Grippers are bolted to this part, the last one of a robot arm with 3 kg payload. The tool side follows ISO 9409-1-31.5-4-M5: spigot 40 h8, recess 20 H7, four M5 threads on a 31.5 mm circle and a 5 H7 pin hole. Behind it is a reducer's output, 53 mm across, with a 14 mm centring bore and eight M3 threads on a 47 mm circle. It turns with up to 18 N m. The fixed housing around the output ends 1 mm behind its face and has a 4 mm wide notch, so that a key can set the joint's zero. Tools are changed often, in a workshop; 40 are made a year.

Tools come and go, so the threads and the spigot must wear well. I make the part in C45 steel and run the M5 threads through its full 13 mm.

It is a turned part, with spigot and recess cut in one chucking so that they share one axis. At the back a 13.98 mm pilot, 2 mm long, centres it in the reducer.

The eight M3 screws have to go in beside the 40 mm spigot. Their 6 mm counterbores on the 47 mm circle start 20.5 mm from the axis, 0.5 mm clear of it, and the heads lie flush in a 60 mm disc, 5 mm thick. At 18 N m each screw's share is 18 / (0.0235 × 8) = 96 N, which friction under the clamped face carries.

A 4 mm notch in the disc's rim lines up with the one in the housing. It is milled with the hole pattern, so zero and tool holes agree.

CAD program (CadQuery, mm):

```python
"""Tool flange."""

import cadquery as cq

LEAD = 0.5  # lead-in chamfers
CLEAR = {3: 3.4, 4: 4.5, 5: 5.5, 6: 6.6, 8: 9, 10: 11}
SINK = {3: 6, 4: 8, 5: 10, 6: 11, 8: 15, 10: 18}
ZERO_PIN = 4  # width of the notch that takes the zero key
FLANGE_X = 87
UNIT_14 = dict(out=18, out_pcd=47, out_n=8, out_m=3, centre=14)
WRIST_FRONT = 56
ISO_FLANGE = dict(spigot=40, recess=20, recess_h=6, pcd=31.5, m=5, pin=5, disc=60, disc_t=5)  # ISO 9409-1-31.5-4-M5

FLANGE_NOTCH = 28
NOTCH_DEPTH = 3

f, u = ISO_FLANGE, UNIT_14
top, pilot = FLANGE_X - WRIST_FRONT - u["out"], (u["centre"] - 0.02) / 2
disc, disc_t, spigot, recess = f["disc"] / 2, f["disc_t"], f["spigot"] / 2, f["recess"] / 2

# The recess is a seat with a lead-in at its mouth.
flange = (
    cq.Workplane("XZ")
    .polyline([
        (0, -2), (pilot - LEAD, -2), (pilot, LEAD - 2), (pilot, 0),
        (disc, 0), (disc, disc_t - LEAD), (disc - LEAD, disc_t),
        (spigot, disc_t), (spigot, top - LEAD), (spigot - LEAD, top),
        (recess + LEAD, top), (recess, top - LEAD), (recess, top - f["recess_h"]), (0, top - f["recess_h"]),
    ])
    .close()
    .revolve(360, (0, 0, 0), (0, 1, 0))
)

# Tool screws and locating pin
flange = (
    flange.copyWorkplane(cq.Workplane("XY", origin=(0, 0, top)))
    .polarArray(f["pcd"] / 2, 45, 360, 4)
    .hole(f["m"])
)
flange = (
    flange.copyWorkplane(cq.Workplane("XY", origin=(0, 0, top)))
    .pushPoints([(f["pcd"] / 2, 0)])
    .hole(f["pin"], 7)
)

# Clearance holes for cap screws whose heads bear so far below the face.
flange = (
    flange.copyWorkplane(cq.Workplane("XY", origin=(0, 0, disc_t)))
    .polarArray(u["out_pcd"] / 2, 22.5, 360, u["out_n"])
    .cboreHole(CLEAR[u["out_m"]], SINK[u["out_m"]], 3)
)

# Notch for the zero key, open at the rim
notch = (
    cq.Workplane("XY", origin=(0, 0, disc_t - NOTCH_DEPTH))
    .center(FLANGE_NOTCH + 10, 0)
    .slot2D(20 + ZERO_PIN, ZERO_PIN)
    .extrude(NOTCH_DEPTH)
)

result = flange.cut(notch)
```
